To keep water from condensing, a vacuum pump lets about 1 m³/h of air into the gas it is compressing. A sprung ball stops that gas from coming back. Your part is what the ball shuts against, and it also keeps ball and spring in their pocket.

Depths are from the joint face of an iron plate. A reamed 8 mm hole goes down 4.5 mm, and its 7.8 mm pilot drilling 5.5 mm; a 6.5 mm pocket continues to 18.5 mm. The spring stands on the pocket's floor and pushes the 5 mm steel ball toward the joint. The aluminium housing lies flat on the joint face and brings the air by a 3 mm drilling on the same axis. Nothing may stand proud of that face.

The ball can beat twice a turn at 1,720 rpm, or 57 times a second. Gas pushes outward with up to 1.5 bar. The air may be damp, and the oil is at 70 °C. One per pump, 3,000 pumps a year.

A ball seals on a clean, round edge, and damp air would soon pit one of plain steel. I turn the seat from 303 stainless bar, which cuts freely. The face is turned and the bore drilled and reamed from the ball's side in one chucking, so the edge is square to the bore.

The bore is 3 mm, to match the drilling that feeds it. The 5 mm ball then rests on a sharp 3 mm circle with its centre 2 mm above the seat, and cannot wedge. Air passes at 0.000278 m³/s / 7.07 mm² = 39 m/s, which is moderate.

The outside is 8.02 mm, a press fit of 0.02 mm in the reamed hole. It has little to hold: 0.15 N/mm² x 50 mm² = 7.5 N. A 0.3 mm chamfer on the ball's end leads it in.

The pilot drilling leaves a ledge only 0.1 mm wide at 4.5 mm, and the seat's chamfered end, 8.02 - 2 x 0.3 = 7.42 mm across, passes inside it. So the punch sets the depth: its 7.5 mm nose stands 0.5 mm out of a collar that stops on the joint face. A length of 4 mm then stays 0.5 mm below the joint, so the seat cannot hold the housing off the plate.

The model, in CadQuery:

```python
"""Check seat. Pressed into the iron plate, it shuts the ball and spring in.

z = 0 is the end toward the joint, 0.5 mm below the joint face; z runs into the plate, toward the ball.
"""

import cadquery as cq

CHECK_SEAT_D = 8
CHECK_SEAT_L = 4
CHECK_GRIP = 0.02
SEAT_D = 3


def tube(outer, inner, length):
    return cq.Workplane("XY").circle(outer / 2).circle(inner / 2).extrude(length)


seat = (
    tube(CHECK_SEAT_D + CHECK_GRIP, SEAT_D, CHECK_SEAT_L)
    .faces(">Z")
    .edges(cq.selectors.RadiusNthSelector(-1))
    .chamfer(0.3)
)

result = seat
```
